Every lift of a pool robot out of the water goes through this bow, which carries the grip behind the upper shell. In the shell's frame (x left, y rear, z up, mm) it stands on a step at z = 178.5 behind a wall at y = 113. There it meets the shell's eave flush, at a half-width of 150, falling to 133 at z = 211. The step has 3.9 mm holes at (±130.5, 120), (±128.3, 143) and (±124.5, 163). The shell's hinged lid closes between the bow's arms and swings up past them; its edge stands from z = 210.7 up, at a half-width of 126.3 at y = 113, and narrows rearward. The separate grip rests at z = 201.4 from y = 153 rearward, with blind screw holes over (±30, 207.3) and (±78, 202.6); its foot reaches y = 214.2 in the middle and x = ±120.6 at y = 153, and its lip hangs down inside the bow to z = 186, at y = 200 in the middle. The load at (0, 226, 194) is 150 N up or 200 N rearward, in sun and chlorinated water, for 30,000 robots a year.

The lift acts far behind the fixings. If the bow pivots on its front edge, 150 N x 113 mm puts about 123 N on each rear screw. That settles the inside: three 7.4 mm bosses a side, joined by 2.2 mm webs and tied to the skin, so that the screws share the moment. Their cored holes take 3.5 mm thread-forming screws from below.

The bow is injection moulded in ASA, which stands sun and pool water. A solid bar would sink and warp, so it is a 2.4 mm skin. The skin alone would be an open angle that twists; a flange behind the grip's lip closes it to a channel.

The top is sunk to form the grip's seat, with four 3.3 mm holes through its floor. The seat opens upward and all other hollows downward, so a mould in two halves makes it without slides.

Draft eats into two gaps, which are drawn wider for it. The cut between the arms narrows upward and leaves the lid 0.53 mm a side; a cut 0.5 mm smaller all round would leave only 0.03 mm, and the lid would jam. The cut still clears the bosses. The seat's recess narrows downward, and at its floor leaves 0.33 mm round the grip's foot; a recess 0.25 mm smaller would leave only 0.08 mm, too little for two mouldings about 240 mm wide. The wall round the recess moves out with it and keeps its 2.4 mm.

The part in FreeCAD (millimetres):

```python
"""Handle bow."""

import math
import FreeCAD as App
import Part
from FreeCAD import Vector

WALL = 2.4
DRAFT = 1
LEAST_DRAFT = 0.55
GAP = 0.3
SMALL, LARGE = 2.9, 3.5  # thread-forming screws
PILOT = {SMALL: 2.3, LARGE: 2.7}
CLEAR = {SMALL: 3.3, LARGE: 3.9}
BOSS = {SMALL: 6.2, LARGE: 7.4}
STEP_Z = 178.5
LEDGE_Z = 210.7
RIM_Z = 213.3
EAVE = ((STEP_Z, -60, 234, 152.4, 48, 900, 800, 540, 20, 62),
        (196, -60, 229, 145.2, 22, 900, 950, 560, 20, 62),
        (211, -60, 222, 138, 8, 900, 1150, 600, 20, 60))
EAVE_RIM = (RIM_Z, -56, 218, 134.2, 8, 900, 1150, 600, 16, 56)
SEAM = (LEDGE_Z, -169, 180, 131.4, 0, 560, 1400, 450, 56, 40)
LINER = (RIM_Z, 0, 214.5, 131.5, 8, 900, 1000, 600, 10, 53)
GRIP = ((186, 0, 196, 125.2, 8, 900, 1000, 640, 10, 48), (202, 0, 198, 126.4, 8, 900, 1000, 630, 10, 48),
        (209, 0, 201, 127, 8, 900, 1000, 620, 10, 49), (RIM_Z + 0.2, 0, 207, 128.2, 8, 900, 1000, 610, 10, 51))
BOW_Y, HANDLE_Y, HANDLE_SEAT_Z = 113, 153, 201.4
BOW_SCREWS = ((130.5, 120), (128.3, 143), (124.5, 163))
HANDLE_SCREWS = ((30, 207.3), (78, 202.6))
UP = Vector(0, 0, 1)


def both(places):
    """Places on the left side, with their twins on the right."""
    return [(side * x, *rest) for x, *rest in places for side in (1, -1)]


def post(x, y, root, tip, d, draft=DRAFT):
    """An upright boss, d across at its tip."""
    height = abs(tip - root)
    return Part.makeCone(d / 2 + height * math.tan(math.radians(draft)), d / 2, height, Vector(x, y, root), Vector(0, 0, tip - root))


def pin(x, y, start, end, d):
    return Part.makeCylinder(d / 2, end - start, Vector(x, y, start))


def bore(x, y, mouth, floor, d):
    """A cored hole with the least draft, d across at its floor."""
    return post(x, y, mouth, floor, d, LEAST_DRAFT)


def pilot(x, y, mouth, floor, screw_d):
    """The cored hole for a thread-forming screw; it has its size 6 mm in."""
    return bore(x, y, mouth, floor, PILOT[screw_d] - 2 * (abs(floor - mouth) - 6) * math.tan(math.radians(LEAST_DRAFT)))


def oblong(x0, x1, y0, y1, z):
    points = [Vector(x0, y0, z), Vector(x1, y0, z), Vector(x1, y1, z), Vector(x0, y1, z)]
    return Part.Wire([Part.LineSegment(a, b).toShape() for a, b in zip(points, points[1:] + points[:1])])


def block(x0, x1, y0, y1, root, tip, draft):
    """A block that has these sizes at its root, and narrows toward its tip by the draft."""
    less = abs(tip - root) * math.tan(math.radians(draft))
    return ruled(oblong(x0, x1, y0, y1, root), oblong(x0 + less, x1 - less, y0 + less, y1 - less, tip))


def heading(start, end):
    """The direction from one place to another, in degrees."""
    return math.degrees(math.atan2(end[1] - start[1], end[0] - start[0]))


def rib(start, end, root, tip, thick):
    """An upright rib between two places, so thick at its root, with the least draft."""
    length = math.hypot(end[0] - start[0], end[1] - start[1])
    shape = block(0, length, -thick / 2, thick / 2, root, tip, LEAST_DRAFT)
    return shape.rotated(Vector(0, 0, 0), UP, heading(start, end)).translated(Vector(*start))


def ruled(*sections):
    return Part.makeLoft(list(sections), True, True)


def plan(z, front, rear, half, widest, bow_front, bow_side, bow_rear, r_front, r_rear):
    """A plan of eight tangent arcs: bowed front, sides and rear, and round corners."""
    side, path = Vector(half - bow_side, widest, 0), []
    for end, bow, r, way in ((front, bow_front, r_front, 1), (rear, bow_rear, r_rear, -1)):
        centre = Vector(0, end + way * bow, 0)
        span, a, b = centre - side, bow_side - r, bow - r
        along = (a * a - b * b + span.Length**2) / (2 * span.Length)
        span.normalize()
        corner = side + span * along + Vector(span.y, -span.x, 0) * (way * math.sqrt(a * a - along * along))
        u, v = (corner - centre).normalize(), (corner - side).normalize()
        path += [corner + w * r for w in (u, (u + v).normalize(), v)][::way]
    path[3:3] = [side + ((path[2] + path[3]) * 0.5 - side).normalize() * bow_side]
    ring = [Vector(p.x, p.y, z) for p in path] + [Vector(0, rear, z)]
    ring += [Vector(-p.x, p.y, z) for p in path[::-1]] + [Vector(0, front, z)]
    return Part.Wire([Part.Arc(ring[k], ring[k + 1], ring[(k + 2) % 16]).toShape() for k in range(0, 16, 2)])


def inset(row, by, z=None, front=1.0, rear=1.0, side=1.0):
    """A plan drawn in all round, and at another height if z is given."""
    return (row[0] if z is None else z, row[1] + by * front, row[2] - by * rear, row[3] - by * side, row[4], *(r - by for r in row[5:]))


def walled(rows, wall):
    """The plans that lie a wall's thickness inside the given ones, square to the surface."""
    near = [(rows[max(k - 1, 0)], rows[min(k + 1, len(rows) - 1)]) for k in range(len(rows))]
    return [inset(row, wall, None, *(math.hypot(1, (b[i] - a[i]) / (b[0] - a[0])) for i in (1, 2, 3))) for row, (a, b) in zip(rows, near)]


def skin(rows, wall=0.0, below=0.0):
    """The smooth body through plans, or the room inside its wall, which may run on past the first."""
    rows = walled(rows, wall)
    rows[0] = inset(rows[0], 0, rows[0][0] - below)
    return Part.makeLoft([plan(*row) for row in rows], True, len(rows) == 2, False, 8)


def upright(row, root, tip, by=0.0, draft=DRAFT):
    """A drafted prism on a plan."""
    return ruled(plan(*inset(row, by, root)), plan(*inset(row, by + abs(tip - root) * math.tan(math.radians(draft)), tip)))


def twins(shape):
    return [shape, shape.mirror(Vector(0, 0, 0), Vector(1, 0, 0))]


def liner_seat(wall=0.0):
    """The recess in the bow that takes the grip, 0.25 outside the plan so that the grip's foot has play at the floor."""
    seat = upright(LINER, RIM_Z + 1, HANDLE_SEAT_Z - wall, -wall - 0.25)
    return seat.common(block(-200, 200, HANDLE_Y - GAP - wall, 300, HANDLE_SEAT_Z - 5, 220, -DRAFT))


bow = skin(EAVE).fuse(skin([EAVE[-1], EAVE_RIM])).removeSplitter()
bow = bow.cut(skin(EAVE, WALL, below=0.5).cut(liner_seat(WALL)))

# three bosses a side, joined by a web and tied to the skin
ties = [*(((x, y), (160, y)) for x, y in BOW_SCREWS[:2]), (BOW_SCREWS[2], (160, 178))]
webs = [*zip(BOW_SCREWS, BOW_SCREWS[1:]), *ties]
# each boss is turned so that its seam lies inside a web
foot = [post(*a, RIM_Z - 1.5, STEP_Z, BOSS[LARGE], 0.6).rotated(Vector(*a), UP, 180 + heading(a, b)) for a, b in ties]
foot += [rib(a, b, RIM_Z - 1.5, STEP_Z, 2.2) for a, b in webs]
bow = bow.fuse(twins(foot[0].fuse(foot[1:]).common(skin(EAVE, 1)))).removeSplitter()

bow = bow.cut(block(-200, 200, -100, BOW_Y + 0.1, STEP_Z - 1, 220, DRAFT))
bow = bow.cut(liner_seat())
bow = bow.cut(upright(SEAM, 195, RIM_Z + 1, -0.3))  # leaves the lid 0.5 a side
behind = Part.makeBox(500, 500, 350, Vector(-250, HANDLE_Y - GAP, -50))
bow = bow.cut(upright(GRIP[1], 195, RIM_Z + 1, -WALL - GAP, 0).common(behind))

# a flange behind the grip closes the section to a channel
shelf = HANDLE_SEAT_Z - WALL
flange = upright(GRIP[1], shelf + 1, GRIP[0][0] + 1, -2 * WALL - 0.8, 0.6)
flange = flange.cut(block(-200, 200, -100, HANDLE_Y - 2, STEP_Z, 220, DRAFT))
flange = flange.cut(upright(GRIP[1], shelf + 2, GRIP[0][0], -WALL - GAP - 0.1, -0.6))
bow = bow.fuse(flange).removeSplitter()

bow = bow.cut([pilot(x, y, STEP_Z - 1, STEP_Z + 30, LARGE) for x, y in both(BOW_SCREWS)])
bow = bow.cut([pin(x, y, HANDLE_SEAT_Z - 4, HANDLE_SEAT_Z + 1, CLEAR[SMALL]) for x, y in both(HANDLE_SCREWS)])

result = bow
Part.show(result)
```
